- Carries a removable solar panel on a small satellite's upper cone, and gives a hand access behind it.
- Datum: middle of the belt's upper outer edge, from which this face's outer surface rises; v up the slope, mm. The sheet must clear the belt. Corner lines 286.6 apart at v 0, 112.2 at v 299.
- Panel: 3 mm thick, 0.5 kg, from v 12 to 300. M3 screws at v 19 (u ±41, ±123), v 110 (±98), v 201 (±72) and v 290 (0, ±44).
- Behind v 0 to 29 lies a 3 mm strip, and behind the top a 3 mm tab. Both are tapped for the panel's screws.
- Plain faces on both sides, turned 34.2° from this one, are riveted over its edges: fourteen 2 mm rivets a side, 9 mm in from the corner line, 45 to 261 from the belt up the plain faces' own slope.
- Panels come off often. Load 10 g.
- Four a year.

With a panel on top this piece needn't be a closed skin, so I make it a frame. The opening tapers from 190 to 72 mm over 215 mm, with 15 mm corner radii. A hand and a connector pass through it.

It is cut from 2 mm sheet and has an 18 mm flange bent down each long edge by 34.2°, so that the plain faces lie flat on it. The flanges stop short of the strip below and the tab above.

The panel weighs 0.5 kg, or 50 N at 10 g, so the threads are sized for wear. At top and bottom the screws pass through 3.4 mm holes into the 3 mm strip and tab. At the four places between, 2 mm of sheet would give only four turns of M3, so the holes are 4.2 mm for clinch nuts.

Sixteen 2 mm rivets join the foot to the strip.

The model, in CadQuery:

```python
"""Upper wide face, drawn leaning as it stands on the satellite: Z is the satellite's axis, z = 0 is level with the belt's upper edge, and the brief's datum lies at (0, -305, 0)."""

from math import atan2, cos, degrees, hypot, radians, sin, sqrt, tan
import cadquery as cq

CLEAR = {2.5: 2.9, 3: 3.4, 4: 4.5, 5: 5.5, 6: 6.6, 8: 9, 12: 13.5}
BEND_R = 4
P_BELT = {"wide": 305, "narrow": 317}
P_END = {"upper": {"wide": 115, "narrow": 121}, "lower": {"wide": 177, "narrow": 181}}
P_RISE = {"upper": 231, "lower": 282}
FACE_T = 2
FLANGE_W = 18
FLANGE_FROM = 35
FLANGE_SHORT = 29
SKIN_RIVET_D, RIVET_STEP, RIVET_EDGE = 2, 17, 9
P_PANEL_FROM = {"upper": 12, "lower": 16}
P_PANEL_SCREWS = {"strip": [(u, 7) for u in (-123, -41, 41, 123)], "face": [(s * u, v) for u, v in ((98, 98), (72, 189)) for s in (-1, 1)], "tab": [(u, 278) for u in (-44, 0, 44)]}
P_WINDOW = [(-95, 30), (95, 30), (36, 245), (-36, 245)]
CLINCH = {3: (4.2, 6.3, 1.5), 4: (5.4, 7.9, 2)}  # self-clinching nuts: shank, body, height


def wall(apothem, z, lean=0):
    """The outer surface of a face that looks toward -Y: x runs across it, y up it, z out of it."""
    return cq.Plane(origin=(0, -apothem, z), xDir=(1, 0, 0), normal=(0, -cos(radians(lean)), sin(radians(lean))))


def moved(points, du=0, dv=0):
    return [(u + du, v + dv) for u, v in points]


def spaced(first, last, step):
    """Evenly spaced values from first to last, about step apart."""
    count = round(abs(last - first) / step)
    return [first + (last - first) * i / count for i in range(count + 1)]


def trapezoid(half_0, v0, half_1, v1):
    return [(-half_0, v0), (half_0, v0), (half_1, v1), (-half_1, v1)]


def sheet(plane, outline, thickness):
    """Extrudes an outline from plane downward."""
    return cq.Workplane(plane).polyline(outline).close().extrude(-thickness)


def window(plane, outline, depth, corner):
    sketch = cq.Sketch().polygon([*outline, outline[0]]).vertices().fillet(corner)
    return cq.Workplane(plane).placeSketch(sketch).extrude(-depth)


def bend(plane, half, angle, thickness):
    """The bend that starts on plane's x axis and turns the sheet down by angle, and the plane of the leg beyond it."""
    radius = BEND_R + thickness
    solid = (
        cq.Workplane(cq.Plane(origin=plane.origin, xDir=plane.xDir, normal=plane.yDir))
        .rect(2 * half, thickness, centered=(True, False))
        .revolve(angle, (0, radius), (-1, radius))
    )
    leg = (
        cq.Location(plane)
        * cq.Location((0, 0, -radius))
        * cq.Location((0, 0, 0), (1, 0, 0), -angle)
        * cq.Location((0, 0, radius))
    )
    return solid, cq.Plane(leg)


def set_back(angle, thickness):
    """From a bend's outer corner to where its radius begins."""
    return (BEND_R + thickness) * tan(radians(angle / 2))


def holes(plane, points, d, depth):
    return cq.Workplane(plane).pushPoints(points).circle(d / 2).extrude(-depth)


OTHER = {"wide": "narrow", "narrow": "wide"}


def p_lean(cone, kind):
    return degrees(atan2(P_BELT[kind] - P_END[cone][kind], P_RISE[cone]))


def p_length(cone, kind):
    return hypot(P_BELT[kind] - P_END[cone][kind], P_RISE[cone])


def p_wall(cone, kind):
    return wall(P_BELT[kind], 0, p_lean(cone, kind))


def p_half(cone, kind, v):
    """Half the width of a face between its outer corners, v from the belt."""
    at_belt, at_end = (sqrt(2) * flats[OTHER[kind]] - flats[kind] for flats in (P_BELT, P_END[cone]))
    return at_belt + (at_end - at_belt) * v / p_length(cone, kind)


def p_foot(cone, kind):
    """Where a face begins, so that its inner corner clears the belt."""
    return FACE_T * tan(radians(p_lean(cone, kind))) + 0.05


def p_taper(cone, kind):
    """Angle between a face's edge and its middle line."""
    return degrees(atan2(p_half(cone, kind, 0) - p_half(cone, kind, 100), 100))


def belt_rivets(cone, kind):
    last = p_half(cone, kind, RIVET_EDGE) - 12
    return [(u, RIVET_EDGE) for u in spaced(-last, last, RIVET_STEP)]


def seam_rivets(cone):
    """The rows down both edges of a narrow face."""
    rows = spaced(FLANGE_FROM + 10, p_length(cone, "narrow") - FLANGE_SHORT - 13, RIVET_STEP)
    return [(way * (p_half(cone, "narrow", v) - RIVET_EDGE), v) for way in (-1, 1) for v in rows]


def panel_screws(cone, row):
    return moved(P_PANEL_SCREWS[row], 0, P_PANEL_FROM[cone])


cone = "upper"

plane, v0, v1 = p_wall(cone, "wide"), p_foot(cone, "wide"), p_length(cone, "wide")
beside = {
    way: cq.Plane(cq.Location((0, 0, 0), (0, 0, 1), 45 * way) * cq.Location(p_wall(cone, "narrow")))
    for way in (-1, 1)
}
angle, taper = degrees(plane.zDir.getAngle(beside[1].zDir)), p_taper(cone, "wide")
inset = (FACE_T / sin(radians(angle)) + set_back(angle, FACE_T)) / cos(radians(taper))
middle, half = (FLANGE_FROM + v1 - FLANGE_SHORT) / 2, (v1 - FLANGE_SHORT - FLANGE_FROM) / 2

part = sheet(plane, trapezoid(p_half(cone, "wide", v0) - inset, v0, p_half(cone, "wide", v1) - inset, v1), FACE_T)
for way in (-1, 1):
    edge = cq.Plane(
        cq.Location(plane)
        * cq.Location((way * (p_half(cone, "wide", middle) - inset), middle, 0))
        * cq.Location((0, 0, 0), (0, 0, 1), -way * (90 - taper))
    )
    corner, leg = bend(edge, half, angle, FACE_T)
    part = part.union(corner).union(sheet(leg, trapezoid(half, 0, half, FLANGE_W), FACE_T))
    part = part.cut(holes(beside[way], [p for p in seam_rivets(cone) if p[0] * way < 0], SKIN_RIVET_D + 0.1, 2 * FACE_T))

result = (
    part.cut(window(plane, moved(P_WINDOW, 0, P_PANEL_FROM[cone]), FACE_T, 15))
    .cut(holes(plane, belt_rivets(cone, "wide"), SKIN_RIVET_D + 0.1, FACE_T))
    .cut(holes(plane, panel_screws(cone, "strip") + panel_screws(cone, "tab"), CLEAR[3], FACE_T))
    .cut(holes(plane, panel_screws(cone, "face"), CLINCH[3][0], FACE_T))
)
```
